This is the fixed foot of a bench robot arm, 3,000 a year, and it passes up to 204 N m of tilting and 204 N m of twisting from the first joint into a steel plate, indoors and splashed. With z = 0 on the plate, the plate offers four M8 threads on a 132 mm circle at 45°, 135°, 225° and 315°, and two 8 mm dowels on the same circle at 90° and 270°, standing 7 mm proud; the joint's 112.9 mm flange seats at z = 85, held by ten M4 screws on a 100 mm circle, in two groups of five at 22.5° steps about 90° and 270°, and located by a radial M3 screw at 123.75°, z = 82, whose tip enters a notched lug, 12 mm wide, that hangs from the flange to z = 80 and reaches 43.5 mm out from the axis. An 8 mm supply cable enters through an M16 gland at 180°, z = 14, its earth core ends on an M4 screw inside, and wires need a free way up the middle.

The foot must hold bolts and a gland in its side, while the top only has to meet the joint. I turn it from thick 6061 tube: the foot is 21.5 mm thick, where a pressure casting would tend to be porous just at the threads.

The outside falls from 151 mm at the foot to 116 mm at the top, and the 108 mm bore leaves about 5 mm of wall near its upper end, at z = 69. A 16 mm thick ring closes in to 88 mm at the top, which gives the M4 screws 9.5 mm of thread. A recess 1.5 mm deep centres the flange.

Four milled pockets let a key reach the M8 heads from above. Their roots leave about 4.4 mm to the bore. At 204 N m, two bolts 93 mm from the other pair take 204,000 / (2 × 93) = 1,100 N each, which is little for M8. The gland gets a flat seat and 11 mm of thread. Anodising protects the outside, but it insulates: the M4 earth thread and the face round it must be masked, so that the earth core's ring lies on bare metal.

The part in FreeCAD (millimetres):

```python
"""Base."""

import math
import FreeCAD as App
import Part
from FreeCAD import Vector

SHOULDER_HEIGHT = 162.5


class Large:
    port_r = 58
    out = -76  # lip of the next link
    # Keyhole coupling
    flange_r, sink, port_bore = 56.5, 1.5, 44
    m, coupling_r, group, group_pitch, tap = 4, 50, 5, 22.5, 9.5
    alignment_at, alignment_back, alignment_r = 90 + 1.5 * group_pitch, 4.5, 57.8  # the alignment screw's angle, distance behind the lip and seat


ALIGNMENT_THREAD = 10.5
PITCH = {2: 0.4, 2.5: 0.45, 3: 0.5, 4: 0.7, 5: 0.8, 6: 1, 8: 1.25}
CLEAR = {2: 2.4, 2.5: 2.9, 3: 3.4, 4: 4.5, 5: 5.5, 6: 6.6, 8: 8.5}
BASE_R, BASE_SKIRT, BASE_CONE, BASE_BORE, BASE_TOP_WALL = 75.5, 22, 71, 54, 16
BASE_HIGH = SHOULDER_HEIGHT + Large.out
FOOT_CIRCLE, POCKET_FLOOR, POCKET_R, POCKET_FLANK, BOLT_WELL, BOLT_SEAT = 132, 27, 8.5, 62, 13.5, 20.5
DOWEL_CIRCLE, BASE_DOWEL_HOLE, GLAND_Z, GLAND_FACE, GLAND_SEAT, GLAND_THREAD = 132, (8.05, 9), 14, 73, 24, 11
X, Y, Z = Vector(1, 0, 0), Vector(0, 1, 0), Vector(0, 0, 1)


def tan(degrees):
    return math.tan(math.radians(degrees))


def polar(r, degrees):
    return r * math.cos(math.radians(degrees)), r * math.sin(math.radians(degrees))


def circle_of(r, count, start=0.0):
    return [polar(r, start + 360 * k / count) for k in range(count)]


def outline(*corners):
    """A closed face through corners (x, y), (x, y, "C", chamfer) or (x, y, "R", radius)."""
    points = [Vector(c[0], c[1], 0) for c in corners]
    bends = []  # start, end and edges of each corner
    for k, corner in enumerate(corners):
        p = points[k]
        if len(corner) == 2:
            bends.append((p, p, []))
            continue
        kind, size = corner[2:]
        before = (points[k - 1] - p).normalize()
        after = (points[(k + 1) % len(points)] - p).normalize()
        half = before.getAngle(after) / 2
        reach = size if kind == "C" else size / math.tan(half)
        start, end = p + before * reach, p + after * reach
        if kind == "C":
            bend = Part.LineSegment(start, end)
        else:
            middle = p + (before + after).normalize() * (size / math.sin(half) - size)
            bend = Part.Arc(start, middle, end)
        bends.append((start, end, [bend.toShape()]))
    edges = []
    for k, (start, end, bend) in enumerate(bends):
        edges.append(Part.LineSegment(bends[k - 1][1], start).toShape())
        edges += bend
    return Part.Face(Part.Wire(edges))


def turned(section):
    """Revolves a section (radius, z) about z."""
    return section.rotated(Vector(0, 0, 0), X, 90).revolve(Vector(0, 0, 0), Z, 360)


def drill(shape, plane, spots, d, depth):
    """Holes from the plane, against its normal."""
    down = plane.Rotation.multVec(Vector(0, 0, -1))
    return shape.cut([Part.makeCylinder(d / 2, depth, plane.multVec(Vector(x, y, 0)), down) for x, y in spots])


def tap(shape, plane, spots, m, depth):
    """Blind threads, with the tap drill's run-out of three pitches."""
    shape = drill(shape, plane, spots, m, depth)
    return drill(shape, plane, spots, m - PITCH[m], depth + 3 * PITCH[m])


def offset(plane, distance):
    return plane * App.Placement(Vector(0, 0, distance), App.Rotation())


def above(z):
    return App.Placement(Vector(0, 0, z), App.Rotation())


def below(z):
    """The underside at z; patterns on it are symmetric about x."""
    return App.Placement(Vector(0, 0, z), App.Rotation(X, 180))


def coupling_angles(j):
    return [side + (k - (j.group - 1) / 2) * j.group_pitch for side in (90, 270) for k in range(j.group)]


def coupling_spots(j):
    return [polar(j.coupling_r, a) for a in coupling_angles(j)]


def alignment_seat(j, lip):
    turn = App.Placement(Vector(0, 0, lip - j.alignment_back), App.Rotation(Z, j.alignment_at))
    return turn * App.Placement(Vector(j.alignment_r, 0, 0), App.Rotation(Y, 90))


def alignment_depth(j):
    return j.alignment_r - j.port_bore + 0.5


def alignment_hole(shape, j, seat):
    shape = drill(shape, offset(seat, 5), [(0, 0)], 6, 5)
    shape = drill(shape, seat, [(0, 0)], 3, alignment_depth(j))
    return drill(shape, seat, [(0, 0)], CLEAR[3], alignment_depth(j) - ALIGNMENT_THREAD)


def recess_corners(j, lip):
    return [(j.flange_r, lip), (j.flange_r, lip - j.sink)]


def foot_spots():
    return circle_of(FOOT_CIRCLE / 2, 4, 45)


def dowel_spots():
    return circle_of(DOWEL_CIRCLE / 2, 2, 90)


def base_section():
    j, ledge = Large, BASE_HIGH - BASE_TOP_WALL
    return outline((BASE_BORE, 0, "C", 0.5), (BASE_R, 0, "C", 0.5), (BASE_R, BASE_SKIRT, "R", 20), (j.port_r, BASE_CONE, "R", 40), (j.port_r, BASE_HIGH),
                   *recess_corners(j, BASE_HIGH), (j.port_bore, BASE_HIGH - j.sink), (j.port_bore, ledge), (BASE_BORE, ledge, "R", 2))


def pocket_outline():
    """A bolt pocket of the base on +x: a round root with flaring flanks."""
    apex, reach = FOOT_CIRCLE / 2 - POCKET_R / math.sin(math.radians(POCKET_FLANK)) + 0.9, 32
    return outline((apex, 0, "R", POCKET_R), (apex + reach, -reach * tan(POCKET_FLANK)), (apex + reach, reach * tan(POCKET_FLANK)))


GLAND_PLANE = App.Placement(Vector(-GLAND_FACE, 0, GLAND_Z), App.Rotation(Y, -90))
EARTH_PLANE, EARTH_THREAD = App.Placement(Vector(-48, 0, BASE_HIGH - BASE_TOP_WALL), App.Rotation(X, 180)), 9

base = turned(base_section())
pocket = pocket_outline().extrude(Vector(0, 0, BASE_HIGH)).translated(Vector(0, 0, POCKET_FLOOR))
for a in range(45, 360, 90):
    base = base.cut(pocket.rotated(Vector(0, 0, 0), Z, a))
base = drill(base, above(POCKET_FLOOR), foot_spots(), BOLT_WELL, POCKET_FLOOR - BOLT_SEAT)
base = drill(base, above(POCKET_FLOOR), foot_spots(), CLEAR[8], POCKET_FLOOR)
base = drill(base, below(0), dowel_spots(), *BASE_DOWEL_HOLE)
base = tap(base, above(BASE_HIGH - Large.sink), coupling_spots(Large), Large.m, Large.tap)
base = alignment_hole(base, Large, alignment_seat(Large, BASE_HIGH))
base = tap(base, EARTH_PLANE, [(0, 0)], 4, EARTH_THREAD)
base = drill(base, offset(GLAND_PLANE, 5), [(0, 0)], GLAND_SEAT, 5)
base = drill(base, GLAND_PLANE, [(0, 0)], 16, GLAND_THREAD)
base = drill(base, GLAND_PLANE, [(0, 0)], 14.5, 25)

result = base.removeSplitter()
Part.show(result)
```
